- Seats a drone's round arm tube in the hull without letting it turn, and carries a position light. For the two arms whose rotors turn counter-clockwise.
- Datum: the arm's axis, x = 0 at the tube's inner end, x outward, z up, y to the left looking outward.
- Tube: 15 mm outside, bonded in.
- Hull socket: octagonal, 21.5 mm across flats, floor 10.5 mm below the axis, about 20 mm deep along the axis.
- M3 bolts from below at x = 4.5 and 13 draw the arm onto that floor.
- Light bar: 14 x 6 x 2 mm, centred at x = 37.5, facing up and left at 45°. Its 1.4 mm lead runs back into the hull.
- Worst load: 7.1 N m of bending at the socket's mouth.
- 400 a year, used outdoors.

An octagon of 21 mm across flats can't turn in its socket and has 0.25 mm play a side. One flat lies on the floor, where the bolts hold it, so the play doesn't rattle.

The piece is powder-printed in PA12, on end, so that its bore comes out round. The bore is 15.35 mm, which leaves room for adhesive and 2.8 mm of wall at the flats.

It is 46 mm long, more than twice the socket's depth. That carries the tube past the highly loaded mouth, gives about 2,200 mm² of bond and makes room for the light outside the hull.

The light's pocket is 14.35 x 6.35 mm and 1 mm deep, so the bar stands 1 mm proud. A groove 2 mm wide and 1.8 mm deep takes its lead to the inner end and leaves 1 mm over the tube. The corners are rounded to 3 mm and both ends chamfered.

The model, in build123d:

```python
"""Collar CCW. The x axis is the arm's axis, but the tube's inner end lies at x = 31, not at 0."""

from build123d import *

CUT = Mode.SUBTRACT
DOWN = (0, 0, -1)
BOND = 0.35  # a printed bore is so much over the tube that is bonded in it
TUBE_D = 15
TUBE_ROOT = 31
ARM_BOLTS = (35.5, 44)
COLLAR_FLATS, COLLAR_END = 21, 77
LIGHT_AT, LIGHT_SIZE, LIGHT_SUNK = 68.5, (14, 6, 2), 1
LIGHT_WIRE_R = 9.6


def rod(start, way, d, long):
    return Solid.make_cylinder(d / 2, long, Plane(start, z_dir=way))


def block(x, y, z):
    """A box between two values on each axis."""
    return Solid.make_box(abs(x[1] - x[0]), abs(y[1] - y[0]), abs(z[1] - z[0]), Plane((min(x), min(y), min(z))))


def octagon(flats, start, end, corner=0):
    """An eight-sided bar along x."""
    with BuildPart() as bar:
        with BuildSketch(Plane.YZ.offset(start)) as section:
            RegularPolygon(flats / 2, 8, major_radius=False, rotation=22.5)
            if corner:
                fillet(section.vertices(), corner)
        extrude(amount=end - start)
    return bar.part


LIGHT_FACET = Rot(45, 0, 0)  # turns the collar's top onto the facet that faces up and right; the mirroring at the end brings it to the left


def make_collar_cw():
    long, wide, _ = LIGHT_SIZE
    with BuildPart() as collar:
        add(octagon(COLLAR_FLATS, TUBE_ROOT, COLLAR_END, corner=3))
        chamfer(collar.edges().group_by(Axis.X)[-1] + collar.edges().group_by(Axis.X)[0], 0.9)
        add(rod((TUBE_ROOT, 0, 0), (1, 0, 0), TUBE_D + BOND, COLLAR_END), mode=CUT)
        chamfer(collar.edges().filter_by(GeomType.CIRCLE).group_by(SortBy.LENGTH)[-1], 0.4)
        add([rod((x, 0, 0), DOWN, 3.4, COLLAR_FLATS) for x in ARM_BOLTS], mode=CUT)
        # Pocket for the position light, and the groove for its lead
        add(LIGHT_FACET * block((LIGHT_AT - long / 2 - BOND / 2, LIGHT_AT + long / 2 + BOND / 2), (-(wide + BOND) / 2, (wide + BOND) / 2), (COLLAR_FLATS / 2 - LIGHT_SUNK, 12)), mode=CUT)
        add(LIGHT_FACET * block((TUBE_ROOT, LIGHT_AT - long / 2), (-1, 1), (LIGHT_WIRE_R - 0.9, 12)), mode=CUT)
    return collar.part


piece = make_collar_cw()
about = Plane.XZ

with BuildPart() as other:
    mirror(piece, about)

result = other.part
```
